Every construction kit for five-year-olds that we ship, 100,000 a year, needs its own driver for the plastic screws.

- The screws have a square socket 6.1 mm wide at the mouth and about 6.0 mm at the floor, 3.5 mm deep, with 0.6 mm corner radii.
- The child turns them with up to 0.3 N·m, with the whole hand round the handle. The handle should be no thicker than 45 mm.
- A separately moulded dome closes the rear end for good. It is 39 mm across, and its 3 mm long spigot is 33.9 mm in diameter.
- Tool and dome together must fit a carton 180 mm long; the dome adds 17 mm.
- It should be light, quick to mould, free of sink marks, and made without metal or paint.

A handle 39 mm thick would sink and cool slowly if solid, so the driver is hollow, with walls of about 2.4 mm, in ABS for stiffness. Its outline widens steadily from tip to rear. It therefore draws along its axis, and one long core leaves through the rear end, where the dome goes on. The opening there is 34.2 mm, for the spigot.

The bit is 5.7 mm square at its tip, which leaves play even at the socket's floor, and 9.5 mm long. The core stops 4.75 mm short of the tip, so the part that enters the socket is solid. At 0.3 N·m it sees 300 / (0.208 × 5.7³) = 7.8 MPa.

A 10.6 mm shaft leads to the handle. Four shallow scoops in the handle give fingers a hold, and the core follows them to keep the wall even. The driver is 98 mm long, or 115 mm with its dome.

The model, in FreeCAD:

```python
"""Screwdriver. Square bit at the origin, handle toward +z."""

import math
import FreeCAD as App
import Part
from FreeCAD import Vector

LEAST_DRAFT = 0.6
SOCKET_AF, SOCKET_R = 6.1, 0.6
BIT_AF, BIT_L = SOCKET_AF - 0.4, 9.5
SHAFT_D, SHAFT_END = 10.6, 48
FERRULE_D, FERRULE_END_D, FERRULE_END = 20, 23.4, 64.5
BULB_D, BULB_MID_D, BULB_MID, BULB_END = 39, 35.4, 79, 98
DRIVER_WALL = 2.4  # hollow handle
SCOOPS, SCOOP_R, SCOOP_FROM, SCOOP_TO = 4, 120, (12.6, 66), (19.3, 91)
SPIGOT_L = 3
CHAMFER = 0.4


def scoop_centre():
    """Centre (radius, height) of the ball that hollows a finger scoop between its two ends on the bulb."""
    start, end = Vector(*SCOOP_FROM), Vector(*SCOOP_TO)
    rise = math.sqrt(SCOOP_R**2 - (end - start).Length ** 2 / 4)
    along = (end - start).normalize()
    centre = (start + end) * 0.5 + Vector(along.y, -along.x, 0) * rise
    return centre.x, centre.y


def scoop_balls(ball_r):
    """The balls that hollow the finger scoops, spread around the handle."""
    radius, height = scoop_centre()
    ball = Part.makeSphere(ball_r, Vector(radius, 0, height))
    return [ball.rotated(Vector(0, 0, 0), Vector(0, 0, 1), i * 360 / SCOOPS) for i in range(SCOOPS)]


def turned(stem, bulb_mid, top):
    """Solid turned about z from (radius, height) points: the stem, an arc through bulb_mid, then the top."""
    stem = [Vector(r, 0, z) for r, z in stem]
    top = [Vector(r, 0, z) for r, z in top]
    bulb = Part.Arc(stem[-1], Vector(bulb_mid[0], 0, bulb_mid[1]), top[0]).toShape()
    edges = Part.makePolygon(stem).Edges + [bulb] + Part.makePolygon(top + [stem[0]]).Edges
    return Part.Face(Part.Wire(edges)).revolve(Vector(0, 0, 0), Vector(0, 0, 1), 360)


def rounded_square(inset, z):
    """Outline of the bit at height z, moved inward by inset from its size at the shaft."""
    half = (BIT_AF + 0.2) / 2 - inset
    corner_r = SOCKET_R + 0.2 - inset
    flat = half - corner_r
    mid = flat + corner_r * math.sqrt(0.5)
    edges = []
    for i in range(4):
        turn = App.Rotation(Vector(0, 0, 1), 90 * i)
        a, b, c, d = [turn.multVec(Vector(x, y, z)) for x, y in ((half, -flat), (half, flat), (mid, mid), (flat, half))]
        edges += [Part.LineSegment(a, b).toShape(), Part.Arc(b, c, d).toShape()]
    return Part.Wire(edges)


def driver_hollow():
    """The room inside the screwdriver's handle and shaft."""
    bore = SHAFT_D / 2 - DRIVER_WALL
    hollow = turned(
        [(0, BULB_END), (0, BIT_L / 2), (BIT_AF / 5, BIT_L / 2), (BIT_AF / 4, BIT_L + 1.5), (bore - 0.4, BIT_L + 3), (bore, SHAFT_END + DRIVER_WALL),
         (FERRULE_D / 2 - DRIVER_WALL + 0.2, SHAFT_END + DRIVER_WALL + 0.5), (FERRULE_END_D / 2 - DRIVER_WALL, FERRULE_END + 0.6)],
        (BULB_MID_D / 2 - DRIVER_WALL, BULB_MID + 0.4),
        [(BULB_D / 2 - DRIVER_WALL - 0.1, BULB_END - 2 * SPIGOT_L), (BULB_D / 2 - DRIVER_WALL, BULB_END)],
    )
    for ball in scoop_balls(SCOOP_R + DRIVER_WALL - 0.3):
        hollow = hollow.cut(ball)
    return hollow


hollow = driver_hollow()
driver = turned(
    [(0, BULB_END), (0, BIT_L), (SHAFT_D / 2 - 1, BIT_L), (SHAFT_D / 2 - 0.4, BIT_L + 1.5), (SHAFT_D / 2, SHAFT_END),
     (FERRULE_D / 2, SHAFT_END), (FERRULE_END_D / 2, FERRULE_END)],
    (BULB_MID_D / 2, BULB_MID),
    [(BULB_D / 2 - 0.1, BULB_END - 2 * SPIGOT_L), (BULB_D / 2, BULB_END)],
)
ferrule_rim = [e for e in driver.Edges if isinstance(e.Curve, Part.Circle)
               and abs(e.Curve.Radius - FERRULE_D / 2) < 0.01 and abs(e.CenterOfMass.z - SHAFT_END) < 0.01]
driver = driver.makeFillet(2, ferrule_rim)

# drafted bit with a chamfered tip
draft = math.tan(math.radians(LEAST_DRAFT))
chamfer_z = CHAMFER * math.cos(math.radians(LEAST_DRAFT))
bit = Part.makeLoft([
    rounded_square(BIT_L * draft + CHAMFER, 0),
    rounded_square((BIT_L - chamfer_z) * draft, chamfer_z),
    rounded_square(0, BIT_L),
], True, True)
driver = driver.fuse(bit).removeSplitter()

for ball in scoop_balls(SCOOP_R):
    driver = driver.cut(ball)
driver = driver.cut(hollow)

result = driver
Part.show(result)
```
